Each live pole of a plug-on feeder needs a contact that pushes over the free edge of a copper bar 2.5 mm thick and carries 20 A to a ring terminal, 80,000 a year. With the datum on the insulating floor under the bar's middle plane, the bar's edge stops 16.5 mm up and may lie 1 mm off centre; the terminal's M4 screw is 12.5 mm to one side along the bar, its ring flush under the floor-side face, and on the other side a fork 6.7 mm wide, 5 to 7 mm out, leaves 1.1 mm of height to hold the contact down. It must float 0.35 mm there, fit between ridges that leave 13.6 mm, pass through a cover slot 7.7 × 8.4 mm at 10.7 to 12.7 mm height, stay below 28 mm, press a centred bar with 10 N a side and plug with 20 N at most.

Phosphor bronze both conducts and springs, so one stamping 1 mm thick replaces a copper contact with a separate spring. At this number a progressive die pays.

Two leaves 7 mm wide rise from a common back and close to a 0.7 mm throat at 20.5 mm height, 4 mm past the bar's edge. A centred bar spreads each leaf by 0.9 mm, for an estimated 13 N, to be tested along with the plugging force. Stress at the back is 13 × 20 / 1.17, about 220 MPa. Above the throat the lips flare to 4.4 mm, enough to catch a bar 1 mm off centre with the help of the float.

The tail is 8 mm wide with a 4.3 mm hole, and tinned for its bolted joint. A 6 mm neck keeps it clear of the bends and carries 3.3 A/mm². On the far side a 6 mm toe slips under the fork. Inside bends have a 2 mm radius, twice the thickness, to avoid cracks.

The part in build123d (millimetres):

```python
"""Jaw."""

from math import cos, radians, sin
from build123d import *

ADD, CUT = Mode.ADD, Mode.SUBTRACT
DRAFT, FINE = 1, 0.6  # degrees: walls; ribs and bores
JAW_X = -19.5
JAW_T, JAW_R, JAW_W, JAW_BACK = 1, 2, 7, 6.7  # the back of each jaw bears on the floor of the well
JAW_LEAF = [(9.4, 112), (12, 102), (3.6, 57)]  # length, heading; the lips catch a bar 1 off centre, and each leaf presses with 13 N
TAIL_X, TAIL_W, STUD_HOLE = -32, 8, 4.3
NECK_W = 6
NECK_L = 1.5
TOE_L = 3.5


def rectangle(x0, x1, y0, y1, mode=ADD):
    """A rectangle of the current sketch, between its edges."""
    with Locations(((x0 + x1) / 2, (y0 + y1) / 2)):
        Rectangle(abs(x1 - x0), abs(y1 - y0), mode=mode)


def draw(sketch, start, end, mode=ADD, draft=DRAFT):
    """Extrudes a sketch so that it narrows from the level start to the level end."""
    solid = extrude(sketch, abs(end - start), taper=draft, mode=Mode.PRIVATE)
    add(Pos(Z=start) * (solid if end > start else solid.mirror(Plane.XY)), mode=mode)


def boss(places, d, start, end, mode=ADD, draft=FINE):
    """Drafted round bosses or holes."""
    with BuildSketch() as circles:
        with Locations(*places):
            Circle(d / 2)
    draw(circles.sketch, start, end, mode, draft)


def walk(start, legs):
    """The corners of a line given as lengths and headings."""
    corners = [start]
    for length, heading in legs:
        y, z = corners[-1]
        corners.append((y + length * cos(radians(heading)), z + length * sin(radians(heading))))
    return corners


def bent_strip(corners, thickness, radius, width):
    """A strip bent along a centre line in the y-z plane."""
    with BuildSketch(Plane.YZ) as section:
        with BuildLine():
            FilletPolyline(*corners, radius=radius + thickness / 2)
        trace(line_width=thickness)
    extrude(section.sketch, width / 2, both=True)


def both_sides(half):
    return [(-y, z) for y, z in reversed(half)] + half


JAW_LINE = both_sides(walk((JAW_BACK, JAW_T / 2), JAW_LEAF))

x = TAIL_X - JAW_X
with BuildPart() as jaw:
    bent_strip(JAW_LINE, JAW_T, JAW_R, JAW_W)
    # Tinned tail for the lead's ring, a short neck that clears the bends, and a toe
    with BuildSketch() as tail:
        rectangle(x - TAIL_W / 2, -JAW_W / 2 - NECK_L, -TAIL_W / 2, TAIL_W / 2)
        fillet(tail.vertices(), JAW_T / 2)
        rectangle(x, JAW_W / 2 + TOE_L, -NECK_W / 2, NECK_W / 2)
    extrude(amount=JAW_T)
    boss([(x, 0)], STUD_HOLE, 0, JAW_T, CUT, 0)

result = jaw.part
```
